The yoke takes piston thrust, 393 N, out through a slotted 25 mm bore to a carriage. Heights are from the bore axis, lengths from mid-yoke.

- Slot: 4 wide; from 14.1 down its sides flare at 45 degrees into the bore, as seats for the sealing strip; above it a recess 10.4 wide from 15.7 to the barrel's top at 16.5.
- Piston ends butt at ±30.5. Tenons 12 across, 12 long, centred at -1.2; 3 mm cross pins at ±24.5.
- Sealing strip, 8.8 wide, passes through between 6.7 and 10.55; its rib is 2 wide.
- Cover strip, 10 wide, arches through between 19.4 and 21.1; its legs, 3.7 wide, hang to 17.95.
- Strip guides seat at ±19, with M2.5 screws at 21.2 high, ±7.9 across. Their pilots, 10.3 across, reach 2 into the cover strip's passage, between 18.5 and 19.4.
- Wear strips, 2.4 wide, top at 18.4, lie ±7.9 across.
- Carriage: tunnel 22.2 wide, 24.5 high; pocket 10.6 wide, 31 high. Its wedges push at ±19, from 25.3 up.
- Two magnets, 12 x 2, sit at the middle, poles lengthwise.

6,000 a year.

Both strips pass lengthwise, so an extrusion die can form their passages, the wear strip grooves and the central bore at once. The yoke is 6063-T6, sawn to 61 mm, milled and anodised.

The body is 24.2 across and clears the bore by 0.4. A neck 3.4 wide leaves 0.3 a side in the slot; over the head's 38 mm it shears at only 393 / (38 x 3.4) = 3 MPa. Above it a web hangs into the barrel's recess, which lets the cover strip's passage lie low and keeps its arch flat. Beyond the head the ends are milled down to 7.4, to free the strips.

The tongue is 9 wide and 30.5 high, clear of the pocket's sides and roof, so only the wedges touch it.

Sockets of 12.2 take the tenons. One is 13 deep. The other runs 32.5 deep to a shoulder, where the magnets rest. Pin holes are 2.98, for a press fit.

The model, in FreeCAD:

```python
"""Yoke."""

import math
import FreeCAD as App
import Part
from FreeCAD import Vector

BORE = 25
SLIP, LEAD = 0.1, 0.4
M2_5 = (2.5, 0.45, 2.05)
TOP = 16.5
SLOT_W = 4
SEAT_HIGH = 14.1
SEAT_RUN = 2.7
RIB_Z = 15.55
BEAD_W = 2
YOKE_L, YOKE_D, HEAD_L, HEAD_W, NECK_W = 61, 24.2, 38, 21, 3.4
HEAD_Z, HEAD_TOP, TONGUE_W, TONGUE_TOP = 17, 24, 9, 30.5
DIP = 5
WAY_W, WAY_FLOOR, WAY_EAVES, WAY_PLAY, DECK = 9.8, 6.3, 7.7, 0.4, 7.4  # the sealing strip's passage
COVER_WAY_W, COVER_WAY_Z, COVER_WAY_TOP, LEG_WAY_W, LEG_WAY_Z = 10.6, 18.4, 21.7, 4.6, 17.6  # the cover strip's passage
WEB_W, WEB_Z = 8.8, 16.2  # the web under that passage hangs in the barrel's recess
EAR_SCREWS = [(-7.9, 21.2), (7.9, 21.2)]
EAR_TAP = 6.5
EAR_DEPTH = 8
WEAR_Y = 7.9
WEAR_W = 2.4
WEAR_TOP = 18.4
WEAR_PLAY = 0.15
TENON_D = 12
TENON_Z = -1.2
TENON_L = 12
PIN_D = 3
PIN_X = 24.5
SOCKET_BORE, YOKE_BORE, PIN_HOLE = TENON_D + 2 * SLIP, 10.6, PIN_D - 0.02
MAGNET_T = 2
SOCKETS = {-1: TENON_L + 1, 1: YOKE_L / 2 + MAGNET_T}  # the deeper one ends at the magnets' shoulder
TABLE = 39.5


def slope(degrees):
    return math.tan(math.radians(degrees))


def both_sides(half):
    """A closed outline from its right half, given from the top down."""
    return [*half, *((-y, *rest) for y, *rest in reversed(half))]


def symmetric(half):
    """A face from the right half of its outline; a third number rounds that corner."""
    outline = both_sides(half)
    points = [Vector(-YOKE_L / 2, p[0], p[1]) for p in outline]
    corners = []
    for i, p in enumerate(points):
        if len(outline[i]) == 2:
            corners.append((p,))
            continue
        radius = outline[i][2]
        before = (points[i - 1] - p).normalize()
        after = (points[(i + 1) % len(points)] - p).normalize()
        angle = before.getAngle(after) / 2
        run = radius / math.tan(angle)
        middle = (before + after).normalize() * (radius / math.sin(angle) - radius)
        corners.append((p + before * run, p + middle, p + after * run))
    edges = []
    for i, corner in enumerate(corners):
        edges.append(Part.LineSegment(corners[i - 1][-1], corner[0]).toShape())
        if len(corner) == 3:
            edges.append(Part.Arc(*corner).toShape())
    return Part.Face(Part.Wire(edges))


def hole(at, along, *steps, point=0, lead=0.0):
    """The room of a stepped hole, as a list of solids. Each step is (diameter, depth); the mouth may have a lead-in, and the end a drill's point."""
    room, start = [], -1
    if lead:
        mouth = steps[0][0] / 2
        room.append(Part.makeCone(mouth + lead + 1, mouth, lead + 1, at - along, along))
        start = lead
    for d, depth in steps:
        room.append(Part.makeCylinder(d / 2, depth - start, at + along * start, along))
        start = depth
    if point:
        r = steps[-1][0] / 2
        room.append(Part.makeCone(r, 0, r / slope(point / 2), at + along * start, along))
    return room


def seat(gap=0.0):
    """The right seat of the sealing strip under the slot, or a line gap inside it, run out into the bore."""
    y, z = SLOT_W / 2 - gap, SEAT_HIGH - gap / 2
    return [(y, z), (y + SEAT_RUN, z - SEAT_RUN), (y + SEAT_RUN, 0)]


def yoke_bar():
    """The yoke's section over its whole length."""
    length, x_dir = Vector(YOKE_L, 0, 0), Vector(1, 0, 0)
    bar = Part.makeCylinder(YOKE_D / 2, YOKE_L, Vector(-YOKE_L / 2, 0, 0), x_dir)
    head = symmetric([(TONGUE_W / 2, TONGUE_TOP, 1), (TONGUE_W / 2, HEAD_TOP, 0.4), (HEAD_W / 2, HEAD_TOP, 1), (HEAD_W / 2, HEAD_Z),
                      (WEB_W / 2 + HEAD_Z - WEB_Z, HEAD_Z, 1), (WEB_W / 2, WEB_Z, 0.5), (NECK_W / 2, WEB_Z, 0.8), *seat((SLOT_W - NECK_W) / 2)])
    bar = bar.fuse(head.extrude(length)).removeSplitter()
    # The passages of the sealing strip and of the cover strip, which the strips cross without touching
    rib = BEAD_W / 2 + WAY_PLAY
    way = symmetric([(rib, RIB_Z - DIP + WAY_PLAY, 0.6), (rib, SEAT_HIGH - DIP + 2 * WAY_PLAY, 0.6), (WAY_W / 2, WAY_EAVES, 0.5), (WAY_W / 2, WAY_FLOOR, 0.5)])
    cover_way = symmetric([(COVER_WAY_W / 2, COVER_WAY_TOP, 0.5), (COVER_WAY_W / 2, COVER_WAY_Z, 0.4), (LEG_WAY_W / 2, COVER_WAY_Z, 0.3), (LEG_WAY_W / 2, LEG_WAY_Z, 0.4)])
    bar = bar.cut(way.extrude(length)).cut(cover_way.extrude(length))
    bar = bar.cut(Part.makeCylinder(YOKE_BORE / 2, YOKE_L, Vector(-YOKE_L / 2, 0, TENON_Z), x_dir))
    wear_w = WEAR_W + 2 * WEAR_PLAY
    for y in (-WEAR_Y, WEAR_Y):
        bar = bar.cut(Part.makeBox(YOKE_L, wear_w, WEAR_TOP - TOP, Vector(-YOKE_L / 2, y - wear_w / 2, TOP)))
    return bar.removeSplitter()


yoke = yoke_bar()
for s, depth in SOCKETS.items():
    end_l = YOKE_L - HEAD_L
    yoke = yoke.cut(Part.makeBox(end_l, BORE, TABLE, Vector(s * YOKE_L / 2 - end_l / 2, -BORE / 2, DECK)))
    inward = Vector(-s, 0, 0)
    yoke = yoke.cut(hole(Vector(s * YOKE_L / 2, 0, TENON_Z), inward, (SOCKET_BORE, depth), lead=LEAD))
    yoke = yoke.cut(hole(Vector(s * PIN_X, -BORE / 2, TENON_Z), Vector(0, 1, 0), (PIN_HOLE, BORE)))
    for y, z in EAR_SCREWS:
        yoke = yoke.cut(hole(Vector(s * HEAD_L / 2, y, z), inward, (M2_5[0], EAR_TAP), (M2_5[2], EAR_DEPTH), point=118))

result = yoke.removeSplitter()
Part.show(result)
```
